- Closes a hoist's motor on one side and its greased gearbox on the other, and carries the motor's weight.
- Datum: the gearbox joint, on the motor axis.
- Motor shell: its end lies 37.5 mm from the joint, with a 138 mm recess 3.5 mm deep. Four M6 tie bolts arrive at radius 76.5 mm, 49.5° from the horizontal, and end 5.7 mm short of the joint.
- Rotor: a 6204 bearing begins 31.5 mm from the joint. Behind it go a 37 x 47 mm shim, nominally 1 mm, and a 20 x 35 x 6 mm seal. The bearing must slide in by hand.
- Layshaft: a 6301 bearing, 75 mm lower and flush with the joint, carrying up to 1.5 kN; it slides in too.
- Gear case: six M5 screws at (±24, 73.5), (±71.3, -36.5) and (±65, -122), and two 4 mm dowels.
- 30,000 a year.

One part has to line up two bearings, a motor shell and a gear joint, so it is a single casting machined where it counts. At 30,000 a year a die pays, and A380 fills thin walls.

A bell reaches from the 5 mm flange to the shell, where a turned 3 mm spigot centres the motor. Five ribs tie the bell to the 6204's hub. Seats and joints carry 0.6 mm of stock. The 6301's seat is cut together with the joint, and the spigot with the 6204's seat, with the joint on a plate.

Both bearing seats are 0.012 mm over size, so the rings slide home without a press. The 6204's seat is 15 mm deep, for the bearing and its shim.

The tie-bolt threads are blind, 10.5 mm deep, because the lower two lie over the grease. The M5 threads get bosses that bring them to 9 mm, as the flange alone is too thin.

CAD program (CadQuery, mm):

```python
"""Front cover."""

from math import atan2, cos, degrees, radians, sin, tan
import cadquery as cq

CAST_DRAFT = 1.5
CORE_DRAFT = 3
MOULD_DRAFT = 1
FLOAT_FIT = 0.012
CAST_STOCK = 0.6
LEAD_IN = 0.5
WALL_ROUND = 1.5
CAST_ROUND = 1
TAP_DRILL = {4: 3.3, 5: 4.2, 6: 5, 8: 6.8}
MOTOR_PINION, FIRST_WHEEL = (1.25, 10, 0.4), (1.25, 110, -0.4)
LAY_Z = -MOTOR_PINION[0] * (MOTOR_PINION[1] + FIRST_WHEEL[1]) / 2
B6204 = (20, 47, 14)
B6301 = (12, 37, 12)
FRONT_SEAL = (20, 35, 6)
ABUTMENT = 3.5  # height of the shoulders behind outer rings
CASE_X = 263
GASKET = 0.5
COVER_X = CASE_X - GASKET
FLANGE_R = 78
COVER_FLANGE = 5
COVER_BULGE, COVER_RECESS, COVER_BOSS = 7, 3, 9
FIRST_ROOM_R = 71.5
CASE_SCREWS = [(side * y, z) for y, z in ((24, 73.5), (71.3, -36.5), (65, -122)) for side in (-1, 1)]
CASE_EAR_D = 13
EAR_BLEND = 8
TIE_BOSS_D = 12.8
DOWELS, DOWEL, DOWEL_FIT = [(-32, 48), (73, -25)], (4, 10), 0.02  # ISO 2338, tight in the cover and easy in the case
LAY_BOSS_R = 23.5
LAY_FLOAT = 0.2
SHELL_X = 62
SHELL_LENGTH = 163
SHELL_R = 71.5
SPIGOT_D, SPIGOT_LENGTH, SPIGOT_PLAY = 138, 3, 0.07
TIE_R = 76.5
TIE_ANGLE = 49.5
TIE_BOSS_X = 248
TIE_THREAD, TIE_DRILL = 10.5, 12  # blind, as the lower two lie over the grease
FRONT_BEARING_X = 231
BRAKE_SHIM, SHIM_X = (37, 47, 1), FRONT_BEARING_X + B6204[2]  # DIN 988, picked from 0.1 to 1.9
FRONT_SEAL_X = SHIM_X + BRAKE_SHIM[2] + 0.5
CONE_R = 66.5


def polar(radius, angle):
    return radius * cos(radians(angle)), radius * sin(radians(angle))


def mirrored(angle):
    """An angle and its images in both centre lines."""
    return angle, 180 - angle, 180 + angle, -angle


def drafted(depth, angle=CAST_DRAFT):
    return depth * tan(radians(angle))


def drill_point(d, angle=140):
    return drafted(d / 2, 90 - angle / 2)


def outline(*corners):
    """A polygon; a third number rounds that corner."""
    sketch = cq.Sketch().polygon([corner[:2] for corner in (*corners, corners[0])])
    for x, y, radius in (corner for corner in corners if len(corner) == 3):
        sketch = sketch.reset().vertices(cq.selectors.NearestToPointSelector((x, y, 0))).fillet(radius)
    return sketch.reset()


def turned(*corners, at=(0, 0)):
    """Revolves a half section of (radius, height) about the upright through at."""
    return cq.Workplane("XZ", origin=(*at, 0)).placeSketch(outline(*corners)).revolve()


def copies(tool, at):
    return cq.Workplane("XY").pushPoints(at).eachpoint(lambda place: tool.val().moved(place))


def holes(d, start, end, at):
    return cq.Workplane("XY", origin=(0, 0, start)).pushPoints(at).circle(d / 2).extrude(end - start)


def bored(corners, at=(0, 0)):
    """All that lies inside a half section."""
    return turned((0, corners[0][1]), *corners, (0, corners[-1][1]), at=at)


def blind_thread(d, thread_depth, drill_depth, mouth):
    """A tapped hole that rises from the height of its mouth, with the drill's run-on."""
    core = TAP_DRILL[d]
    return turned(
        (0, mouth - 1), (d / 2, mouth - 1), (d / 2, mouth + thread_depth), (core / 2, mouth + thread_depth),
        (core / 2, mouth + drill_depth), (0, mouth + drill_depth + drill_point(core)),
    )


def rib(corners, thickness):
    """A cast rib through corners of (x, height); it thins from the height of the first corner."""
    root = corners[0][1]
    crest = max((corner[1] for corner in corners), key=lambda height: abs(height - root))
    foot, top = thickness / 2, thickness / 2 - drafted(abs(crest - root), MOULD_DRAFT)
    web = cq.Workplane("YZ").polyline([(-foot, root), (foot, root), (top, crest), (-top, crest)]).close().extrude(2 * FLANGE_R)
    return web.intersect(cq.Workplane("XZ").polyline(corners).close().extrude(thickness, both=True))


def inside_corners(part):
    """The sharp hollow edges of a solid."""
    solid, corners = part.val(), []
    for edge in solid.Edges():
        middle = edge.positionAt(0.5)
        normals = [face.normalAt(middle) for face in edge.ancestors(solid, "Face").Faces()]
        if len(normals) == 2 and normals[0].cross(normals[1]).Length > 0.3:
            # square to the bisector there is metal beside a hollow edge, and air beside an outer one
            if solid.isInside(middle + (normals[0] - normals[1]) * 0.01):
                corners.append(edge)
    return corners


def blend(part, radius=CAST_ROUND):
    """Rounds the hollow edges."""
    return part.newObject(inside_corners(part)).fillet(radius)


def bosses(d, base, top, at):
    """Cast bosses that blend into the face at base."""
    sunk, foot = base + (0.5 if top < base else -0.5), d / 2 + CAST_ROUND
    boss = turned((0, sunk), (foot, sunk), (foot, base), (d / 2, base, CAST_ROUND), (d / 2 - drafted(abs(top - base), CORE_DRAFT), top), (0, top))
    return copies(boss, at)


TIES = [polar(TIE_R, angle) for angle in mirrored(TIE_ANGLE)]


def spigot_waste(face, rim):
    """What is turned off around the step that centres an end shield in the shell."""
    radius, tip = (SPIGOT_D - SPIGOT_PLAY) / 2, face - SPIGOT_LENGTH
    return turned((0, tip), (radius - LEAD_IN, tip), (radius, tip + LEAD_IN), (radius, face), (rim + 1, face), (rim + 1, tip - 1), (0, tip - 1))


def face_off(part, level):
    """Mills the stock off a casting."""
    return part.cut(cq.Workplane("XY", origin=(0, 0, level)).rect(6 * FLANGE_R, 6 * FLANGE_R).extrude(2 * CAST_STOCK))


def joint_flange(start, end, draft):
    """The outline that cover, gasket and case share, with ears for the screws and the upper tie bolts."""
    blank = cq.Workplane("XY", origin=(0, LAY_Z / 2, end)).slot2D(2 * FLANGE_R - LAY_Z, 2 * FLANGE_R, 90).extrude(1)
    for x, y in (*CASE_SCREWS[:2], *CASE_SCREWS[4:], *TIES[:2]):
        ear = cq.Workplane("XY").circle(CASE_EAR_D / 2).extrude(1)
        inward = degrees(atan2(LAY_Z / 2 - y, -x))
        blank = blank.union(ear.rotate((0, 0, 0), (0, 0, 1), inward).translate((x, y, end)))
    plan = blank.faces("<Z").wires().val()
    plan = plan.fillet2D(EAR_BLEND, [corner for corner in plan.Vertices() if abs(corner.Center().x) < FLANGE_R - 1])

    # the draft is a long chamfer, on a plate that is a little too thick at first
    depth = start - end
    plate = cq.Workplane("XY").newObject([plan]).toPending().extrude(depth + CAST_STOCK)
    rim = plate.faces("<Z").edges()
    lengths = depth, drafted(depth, draft)
    # the first length is laid off on the first face of the edge
    if rim.val().ancestors(plate.val(), "Face").Faces()[0].Center().z < end + 0.1:
        lengths = lengths[::-1]
    return face_off(rim.chamfer(*lengths), start)


def lay_seat(mouth, floor, fit):
    """A blind 6301 seat from its mouth, relieved behind the inner ring."""
    seat, relief = (B6301[1] + fit) / 2, B6301[1] / 2 - ABUTMENT
    return [(seat + LEAD_IN, mouth), (seat, mouth - LEAD_IN), (seat, floor), (relief, floor)]


def lay_seat_core(mouth, floor):
    seat, relief, ledge = B6301[1] / 2 - CAST_STOCK, B6301[1] / 2 - ABUTMENT, floor + CAST_STOCK
    return bored([(seat + 0.2, mouth), (seat - 0.2, ledge, 0.8), (relief, ledge), (relief - 0.2, floor - 1.5, 1)], (0, LAY_Z))


def cover_seats():
    """The seats of the 6204 with its shim, and of the seal, from the motor's side."""
    seat, relief, seal = (B6204[1] + FLOAT_FIT) / 2, B6204[1] / 2 - ABUTMENT, FRONT_SEAL[1] / 2
    mouth, step = FRONT_BEARING_X - COVER_X, FRONT_SEAL_X - COVER_X
    floor, lip = mouth + B6204[2] + BRAKE_SHIM[2], step + FRONT_SEAL[2]
    return [(seat + LEAD_IN, mouth), (seat, mouth + LEAD_IN), (seat, floor), (relief, floor), (relief, step), (seal + LEAD_IN, step), (seal, step + LEAD_IN), (seal, lip), (seal - 3, lip)]


def front_cover_casting():
    """Closes motor and gearbox; origin on the motor axis, at the joint."""
    stock, lay, floor, bulge = CAST_STOCK, (0, LAY_Z), -COVER_FLANGE, -COVER_BULGE
    (_, mouth), _, (seat, ledge), _, _, _, _, (seal, lip), (eye, _) = cover_seats()
    rim, spigot = SHELL_X + SHELL_LENGTH - COVER_X - stock, SPIGOT_D / 2 + stock
    tip, dome, tie = rim - SPIGOT_LENGTH, -B6301[2] - 5, TIE_BOSS_X - COVER_X
    cover = (
        joint_flange(stock, floor, CAST_DRAFT)
        .union(turned((0, -1), (FIRST_ROOM_R + 2, -1), (FIRST_ROOM_R + 2, floor), (FIRST_ROOM_R + 1, floor, 2), (FIRST_ROOM_R - 1, bulge, 3), (0, bulge), at=lay))
        .union(turned((0, floor), (LAY_BOSS_R + 3, floor), (LAY_BOSS_R + 3, bulge), (LAY_BOSS_R, bulge, 2), (LAY_BOSS_R - 0.5, dome, 3), (0, dome), at=lay))
        .union(turned((SHELL_R + 0.7, -1), (SHELL_R, rim), (spigot + 0.2, rim, 0.8), (spigot, tip), (CONE_R + 0.5, tip), (CONE_R - 0.5, -1)))
        .union(turned((0, -1), (29, -1), (27.8, mouth, 1), (0, mouth)))
    )
    cover = blend(cover, WALL_ROUND)
    web = rib([(26, -4), (CONE_R + 1.5, -4), (CONE_R + 1.5, -14), (26, mouth + 3)], 3.4)
    for angle in (30, 90, 150, 225, 315):
        cover = cover.union(web.rotate((0, 0, 0), (0, 0, 1), angle))
    cover = blend(cover)
    ear = turned((0, stock), (CASE_EAR_D / 2, stock), (CASE_EAR_D / 2 - drafted(stock - tie), tie), (0, tie))
    return (
        cover
        .cut(turned((FIRST_ROOM_R - 3, stock), (FIRST_ROOM_R - 4, -COVER_RECESS, 1.5), (LAY_BOSS_R, -COVER_RECESS, 1.5), (LAY_BOSS_R - 0.5, stock), at=lay))
        .union(copies(ear, TIES[:2]))
        .union(bosses(TIE_BOSS_D, bulge, tie, TIES[2:]))
        .union(bosses(TIE_BOSS_D, -COVER_RECESS, stock, TIES[2:]))
        .union(bosses(10.5, floor, -COVER_BOSS, CASE_SCREWS))
        .cut(bored([(seat - stock + 0.2, mouth), (seat - stock - 0.2, ledge - stock, 0.8), (seal - stock + 0.1, ledge - stock), (seal - stock - 0.1, lip - stock, 0.8),
                    (eye + 0.1, lip - stock), (eye, lip + 2), (seal + 3, lip + 2, 1), (seal + 3.3, ledge + 3.5, 1.5), (seat + 1.3, ledge + 3.5, 1.5), (seat + 2, stock)]))
        .cut(lay_seat_core(stock, -B6301[2] - LAY_FLOAT))
    )


cover = (
    face_off(front_cover_casting(), 0)
    .cut(spigot_waste(SHELL_X + SHELL_LENGTH - COVER_X, SHELL_R))
    .cut(bored(cover_seats()))
    .cut(bored(lay_seat(0, -B6301[2] - LAY_FLOAT, FLOAT_FIT), (0, LAY_Z)))
    .cut(copies(blind_thread(6, TIE_THREAD, TIE_DRILL, TIE_BOSS_X - COVER_X), TIES))
    .cut(holes(5, 0, -COVER_BOSS, CASE_SCREWS))
    .cut(holes(DOWEL[0] - DOWEL_FIT, 0, -COVER_BOSS, DOWELS))
)

result = cover
```
